On top of a toy astronaut's helmet sits a coloured round cap, and this note is for whoever draws it. The helmet closes round it from front and back. The opening is 45.2 mm across, and the helmet's skin meets it at about Z 4.5 at the sides and 3.6 in front and behind. Four ribs below, two in front and two behind, 7 to 8.2 mm either side of the centre line, have notches for it, from Z −0.1 to 1.3, reaching out to a radius of 23.9 mm.

A child can't be allowed to pull it off, and may lean on it with 120 N. It should look like a separate disc with a button in the middle. Yearly need: 200,000.

The ribs can only hold something that reaches under the helmet's skin, so the cap gets a flange: 47.4 mm across and 1.2 mm thick in the 1.4 mm notches. Once the helmet is shut it can't come out, and it needs no glue or screw.

I mould it in coloured ABS. Above the flange a skirt 45 mm across rises to Z 4.2, about 0.3 mm below the helmet's skin at the sides and 0.6 mm above it in front and behind, and a shallow dome adds 2.6 mm. The dome's curve stiffens it, so 1.2 mm of wall is enough and the top doesn't sink. A groove 0.3 mm deep at 13 mm radius draws the button.

Under a lean, the base bears on four ribs 1.2 mm wide, over about 2.5 mm each. That is 12 mm², so 120 N makes 10 MPa, a quarter of what ABS takes. The gate goes on the flange, where the helmet hides it.

The part in FreeCAD (millimetres):

```python
"""Crown."""

import FreeCAD as App
import Part
from FreeCAD import Vector

ROUND_WALL = 1.2  # the top's curvature stiffens it
CROWN_R, CROWN_BUTTON_R, CROWN_SEAT, CROWN_RIM, CROWN_TOP = 22.5, 13, 27.9, 32.1, 34.7
FLANGE = 1.2  # its thickness, and its reach beyond the skirt


def make_crown():
    rim, top = CROWN_RIM - CROWN_SEAT, CROWN_TOP - CROWN_SEAT
    rise = lambda r: top - (top - rim) * (r / CROWN_R) ** 2
    corner = Vector(CROWN_R - ROUND_WALL - 0.2, 0, rim - 1)
    shoulder = Vector(CROWN_R - 0.06, 0, rim)
    skirt = Part.makePolygon([
        corner,
        Vector(CROWN_R - ROUND_WALL - 0.1, 0, 0),
        Vector(CROWN_R + FLANGE, 0, 0),
        Vector(CROWN_R + FLANGE, 0, FLANGE),
        Vector(CROWN_R, 0, FLANGE),
        shoulder,
    ])
    outside = Part.Arc(shoulder, Vector(CROWN_R / 2, 0, rise(CROWN_R / 2)), Vector(1, 0, top)).toShape()
    middle = Part.makePolygon([
        Vector(1, 0, top),
        Vector(0, 0, top),
        Vector(0, 0, top - ROUND_WALL),
        Vector(1, 0, top - ROUND_WALL),
    ])
    inside = Part.Arc(
        Vector(1, 0, top - ROUND_WALL),
        Vector(CROWN_R / 2, 0, rise(CROWN_R / 2) - ROUND_WALL),
        corner,
    ).toShape()
    profile = Part.Face(Part.Wire(skirt.Edges + [outside] + middle.Edges + [inside]))
    crown = Part.makeSolid(profile.revolve(Vector(0, 0, 0), Vector(0, 0, 1), 360))
    groove = Part.makeTorus(CROWN_BUTTON_R, 0.7, Vector(0, 0, rise(CROWN_BUTTON_R) + 0.4))
    return crown.cut(groove)  # groove round the middle


result = make_crown()
Part.show(result)
```
